A drone's image sensor sheds 0.6 W inside a small closed housing and needs a heat sink on the back of its board. Datum: lens axis, on the board's rear face, x across, y up.
- Board: 11.6 × 15.8 mm, its middle at x 1.9.
- In the way: two screw heads, 2.7 mm across, at x 0, y ±6.3, and a cable socket 5 × 2.4 mm at x 4.6, y 6.3.
- Depth free behind the board: 10.3 mm at y 0 and 9.2 mm at y ±4.5, since the housing's rear wall is curved.
- Air enters and leaves through slots below and above, and moves upward.
- The camera is balanced on its tilt axis, so keep it well under 1 g.
- 60,000 a year, at the lowest cost.

Cost and weight rule out a milled or extruded block, so this is a strip of soft aluminium, 0.2 mm thick, folded to and fro. The grade 1050 conducts heat well and takes tight folds.

Seven fins stand 1.6 mm apart, which makes the sink 9.8 mm wide, within the board's 11.6 mm. They run upright, as the air does, and are 9 mm long, because the screw heads leave 2 × (6.3 − 1.35) = 9.9 mm between them. They stand 7 mm high, which leaves 3.3 mm to the rear wall at their middle and 2.2 mm at their ends.

Every second web lies flat on the board and takes up the heat. The fins' sides offer 7 × 2 × 7 × 9 = 880 mm², ten times the area they cover. The strip weighs about 0.3 g. The sensor's temperature is to be tested in the closed housing.

The model, in FreeCAD:

```python
"""Camera fins. The origin lies on the board's rear face, at x 1.9, y 0 from the lens axis; the fins stand along z."""

import FreeCAD as App
import Part
from FreeCAD import Vector

fin_t = 0.2
camera_fins = (7, 1.6, 7, 9)


def folded_fins(count, pitch, height, length):
    """Strip folded to and fro; the origin lies in the middle of its underside."""
    first = -(count - 1) * pitch / 2
    fins = [
        Part.makeBox(fin_t, length, height, Vector(first + k * pitch - fin_t / 2, -length / 2, 0))
        for k in range(count)
    ]
    folds = [
        Part.makeBox(pitch, length, fin_t, Vector(first + k * pitch, -length / 2, 0 if k % 2 else height - fin_t))
        for k in range(count - 1)
    ]
    return fins[0].multiFuse(fins[1:] + folds).removeSplitter()


def make_camera_fins():
    return folded_fins(*camera_fins)


result = make_camera_fins()
Part.show(result)
```
